Design the link that pulls a drone's folding arm shut. A hand lever on the arm tightens it over a fixed hook on the frame.

- Hook: 23.8 mm wide, its two edges rounded to 4 mm radius. The link loops behind it.
- Lever end: a cross shaft with two 4.2 mm holes, 28 mm apart. With the lever shut, the shaft's centre lies 46 mm from the middle of the link's loop.
- Beyond the shaft's centre, each side has a seat at 3 mm, a spring pack 7.2 mm long and an M4 lock nut 5 mm high. The nuts set the tension.
- Pull: 295 N on each side with the lever shut. As the lever passes over centre, the springs give 0.3 mm more and the pull peaks at about 390 N.
- The lever's body passes between the two sides.
- It is hooked and unhooked several times a day, in spray and wash water.
- 120,000 are needed a year.

Two rods with a welded crosspiece would put the joint where the pull turns the corner. One U of 4 mm wire has no joint, and it passes the shaft's holes and takes the nuts directly.

The legs stand 28 mm apart on centres, which leaves 24 mm inside, 0.1 mm clear of the hook on each side. The bends have a 6 mm centre-line radius, so their inside is 4 mm and lies on the hook's rounded edges. The wire is therefore pulled there and hardly bent.

Each leg is 63 mm long. Shaft, springs and nut use 46 + 3 + 7.2 + 5 = 61.2 mm, so the end shows just past the nut. The ends are threaded M4. At the thread, the peak of 390 N over 8.8 mm² is 44 MPa, which is low for 304. That steel also needs no coating, which the hook would soon wear through.

The part in build123d (millimetres):

```python
"""Lock bail."""

from build123d import *

PITCH = {2.5: 0.45, 3: 0.5, 4: 0.7, 5: 0.8, 6: 1, 8: 1.25, 10: 1.5, 12: 1.5, 16: 1.5}  # ISO 261 threads: coarse, and from M12 fine
BAIL_D = 4
BAIL_HALF = 14
BAIL_BEND = 6
BAIL_LONG = 63
CUT = Mode.SUBTRACT


def outline(corners, plane=Plane.XY):
    """A sketch through corners (x, y) or (x, y, radius)."""
    with BuildSketch(plane) as sketch:
        with BuildLine():
            Polyline(*[p[:2] for p in corners], close=True)
        make_face()
        for x, y, r in (p for p in corners if len(p) > 2 and p[2]):
            fillet(sketch.vertices().sort_by_distance((x, y, 0))[0], r)
    return sketch.sketch


def turned(profile, mode=Mode.ADD, plane=Plane.XY, at=(0, 0)):
    """Revolves a profile of (r, z) about the plane's normal."""
    origin = plane.from_local_coords((*at, 0))
    revolve(outline(profile, Plane(origin, plane.x_dir, -plane.y_dir)), Axis(origin, plane.z_dir), mode=mode)


def drill(holes):
    for h in holes:
        r, depth = h["d"] / 2, h["depth"]
        core = r - PITCH[h["d"]] / 2 if h["kind"] == "tap" else r
        mouth = [(r + 0.4, 0), (r, 0.4)] if h["kind"] == "ream" else [(r, 0)]
        wall = [(r, h["deep"]), (core, h["deep"]), (core, depth)] if h["deep"] else [(r, depth)]
        turned([(0, 0), *mouth, *wall, (0, depth + 0.6 * core)], CUT, Plane(h["at"], z_dir=h["along"]))


BAIL_PATH = [(BAIL_LONG, 0, -BAIL_HALF), (0, 0, -BAIL_HALF), (0, 0, BAIL_HALF), (BAIL_LONG, 0, BAIL_HALF)]
path = BAIL_PATH
radius = BAIL_BEND
d = BAIL_D
wall = 0
holes = []

with BuildPart() as tube:
    with BuildLine() as line:
        FilletPolyline(*path, radius=radius)
    with BuildSketch(Plane(path[0], z_dir=Vector(path[1]) - Vector(path[0]))):
        Circle(d / 2)
        if wall:
            Circle(d / 2 - wall, mode=CUT)
    sweep(path=line.line)
    drill(holes)

result = tube.part
```
